Under each motor of a spraying drone, two clamps hold the motor's mounting plate to a round arm. This is a clamp's lower half; all sizes are from the arm's axis.

- Arm: tube 30 mm outside.
- The upper half ends 0.5 mm above the axis.
- Two M3 screws come from above, 18.5 mm either side. Their heads bear 22 mm above the axis and they are 40 mm long. At most places no loose nuts are wanted.
- The clamps' middles are 72 mm apart along the arm; a cable bush under the arm comes within 9 mm of one of them.
- On some arms a spray nozzle's flange, 46 mm across the arm, seats flat against this part 19 mm below the axis, on longer screws.
- The rotor's 95 N of thrust pulls the screws upward, shared by two clamps.

Needed: 720 a year.

Thrust reaches the arm through this half: the screws pull it up against the tube. Each screw carries about 24 N of it. Taking the 4 mm left under the tube as a beam 10 mm wide, 24 × 18.5 / 26.7 gives 17 MPa, so the clamping force matters more than the flight load. The screws are therefore tightened to 0.5 N m and no more, which draws each with about 0.5 / (0.2 × 0.003) = 830 N. The tube fills the bore and bears all round, so this pull passes only 18.5 - 17 = 1.5 mm from the middle of the 4 mm section: 830 / 40 + 830 × 1.5 / 26.7 gives 67 MPa, a quarter of the 276 MPa at which 6061-T6 yields.

I mill it from 6061-T6 flat bar, 46 mm wide and 10 mm thick, with a half bore of 30 mm. Its split face stops 0.5 mm short of the axis, which leaves 1 mm between the halves to draw up. To do without nuts, the holes are tapped M3 over the lowest 8 mm and opened to 3.4 mm above. The 40 mm screws end 18 mm below the axis, so they grip over 7 mm and don't stand out of the flat underside, where a nozzle may seat. The lower corners are rounded 2 mm.

The part in CadQuery (millimetres):

```python
"""Lower saddle, drawn upside down: z is the arm's axis, and y points down from it."""

import cadquery as cq

CLEAR = {3: 3.4, 4: 4.5, 5: 5.5}  # clearance holes
SIDES = (1, -1)
TUBE_D = 30
SADDLE_W = 46
SADDLE_T = 10
SADDLE_H = 19
SADDLE_GAP = 0.5
SADDLE_SCREW_Y = 18.5
SADDLE_THREAD = 8

thread_l = SADDLE_THREAD
corner = 2

half = (
    cq.Workplane("XY", origin=(0, SADDLE_GAP, 0))
    .box(SADDLE_W, SADDLE_H - SADDLE_GAP, SADDLE_T, centered=(True, False, True))
    .edges("|Z and >Y")
    .fillet(corner)
    .cut(cq.Workplane("XY").circle(TUBE_D / 2).extrude(SADDLE_T, both=True))
    .copyWorkplane(cq.Workplane("XZ"))
    .pushPoints([(s * SADDLE_SCREW_Y, 0) for s in SIDES])
    .cboreHole(3, CLEAR[3], SADDLE_H - thread_l)
)

result = half
```
